Two horizontal 12.7 mm square tubes, centres 38.1 mm apart, form the rear of a robot's drive base. This part joins them so that they share load; there are two per base, 1,000 a year.

Measured from the part's centre, it is held by four 10-32 socket screws at ±6.35 mm along the tubes and ±19.05 mm across them. The screws are 19.05 mm long with 7.9 mm heads. They pass through this part and then the 12.7 mm tube: its 1.6 mm walls have clearance holes, and only the 9.3 mm filling between them is threaded. A part over about 7.5 mm thick would take from that thread. Each screw may clamp with about 1 kN.

Teams would like spare holes on the 12.7 mm grid between the tubes. Don't stand above or below the tubes, which span 50.8 mm. It works indoors and gets knocked.

The plate is 25.4 × 50.8, level with the tubes' outer edges, and 6.35 thick, which leaves 12.7 of each screw in the tube, enough to pass through all 9.3 of its thread. It has two by four 5.1 holes on the grid: the outer four take the screws and the inner four are spare.

I mould it in PA6-GF30. A solid 6.35 block would sink and cool slowly, so both faces are pocketed down to a 2.4 web, leaving a 1.8 rim and a 9.6 boss round each hole. The pockets are alike on both sides, so it can't be fitted the wrong way round. The outer edge drafts 1° each way from the middle, where the mould parts.

A screw head bears on about 29 mm² of boss. At 1 kN that is 35 MPa, which the glass-filled nylon holds.

The part in FreeCAD (millimetres):

```python
"""Tie plate. Two by four holes in bosses, with a rim and a web in the middle."""

import math

import FreeCAD as App
import Part
from FreeCAD import Vector

INCH = 25.4
GRID = INCH / 2
DRAFT = 1
HOLE_D = 5.1
TIE_T, TIE_CORNER_R, TIE_RIM, TIE_BOSS_D, TIE_WEB, TIE_POCKET_R = INCH / 4, 5, 1.8, 9.6, 2.4, 0.7

X, Y, Z = Vector(1, 0, 0), Vector(0, 1, 0), Vector(0, 0, 1)


def outline(inset, z):
    """The plate's rounded rectangle, drawn in by inset, at height z."""
    x, y = GRID - TIE_CORNER_R, 2 * GRID - TIE_CORNER_R
    centres = [(x, y), (-x, y), (-x, -y), (x, -y)]
    arcs = [
        Part.makeCircle(TIE_CORNER_R - inset, Vector(cx, cy, z), Z, 90 * i, 90 * i + 90)
        for i, (cx, cy) in enumerate(centres)
    ]
    edges = []
    for i, arc in enumerate(arcs):
        edges.append(Part.makeLine(arcs[i - 1].Vertexes[-1].Point, arc.Vertexes[0].Point))
        edges.append(arc)
    return Part.Wire(edges)


def pocket_profile(z):
    """The pocket inside the rim and around the bosses, with rounded corners."""
    boss_r = TIE_BOSS_D / 2
    # from a boss centre to the centre of a corner round, across and along the rim
    across = GRID / 2 - TIE_RIM - TIE_POCKET_R
    along = math.sqrt((boss_r + TIE_POCKET_R) ** 2 - across**2)
    # bosses counterclockwise, each with the rim sides before and after it
    bosses = [
        (0.5, -0.5, X, X),
        (0.5, 0.5, X, X),
        (0.5, 1.5, X, Y),
        (-0.5, 1.5, Y, -X),
        (-0.5, 0.5, -X, -X),
        (-0.5, -0.5, -X, -X),
        (-0.5, -1.5, -X, -Y),
        (0.5, -1.5, -Y, X),
    ]
    runs = []
    for i, j, side_in, side_out in bosses:
        centre = Vector(i * GRID, j * GRID, z)
        to_in = side_in * across - Z.cross(side_in) * along
        to_out = side_out * across + Z.cross(side_out) * along
        points = []
        for side, to_round in ((side_in, to_in), (side_out, to_out)):
            radial = Vector(to_round).normalize()
            middle = (side - radial).normalize()
            round_centre = centre + to_round
            points.append((
                round_centre + side * TIE_POCKET_R,
                round_centre + middle * TIE_POCKET_R,
                centre + radial * boss_r,
            ))
        (rim_in, mid_in, boss_in), (rim_out, mid_out, boss_out) = points
        boss_mid = centre - (side_in + side_out).normalize() * boss_r
        runs.append((rim_in, rim_out, [
            Part.Arc(rim_in, mid_in, boss_in).toShape(),
            Part.Arc(boss_in, boss_mid, boss_out).toShape(),
            Part.Arc(boss_out, mid_out, rim_out).toShape(),
        ]))
    edges = []
    for i, (start, end, arcs) in enumerate(runs):
        edges.append(Part.makeLine(runs[i - 1][1], start))
        edges.extend(arcs)
    return Part.Face(Part.Wire(edges))


inset = TIE_T / 2 * math.tan(math.radians(DRAFT))
half = Part.makeLoft([outline(0, 0), outline(inset, TIE_T / 2)], True, True)
plate = half.fuse(half.mirror(Vector(0, 0, 0), Z)).removeSplitter()

pocket = pocket_profile(TIE_WEB / 2).extrude(Vector(0, 0, TIE_T))
plate = plate.cut(pocket).cut(pocket.mirror(Vector(0, 0, 0), Z))
plate = plate.Solids[0]

floor_edges = [e for e in plate.Edges if abs(abs(e.CenterOfMass.z) - TIE_WEB / 2) < 0.01]
plate = plate.makeFillet(TIE_WEB / 4, floor_edges)

holes = [
    Part.makeCylinder(HOLE_D / 2, 2 * TIE_T, Vector(i * GRID, j * GRID, -TIE_T))
    for i in (-0.5, 0.5)
    for j in (-1.5, -0.5, 0.5, 1.5)
]
plate = plate.cut(Part.makeCompound(holes))

result = plate
Part.show(result)
```
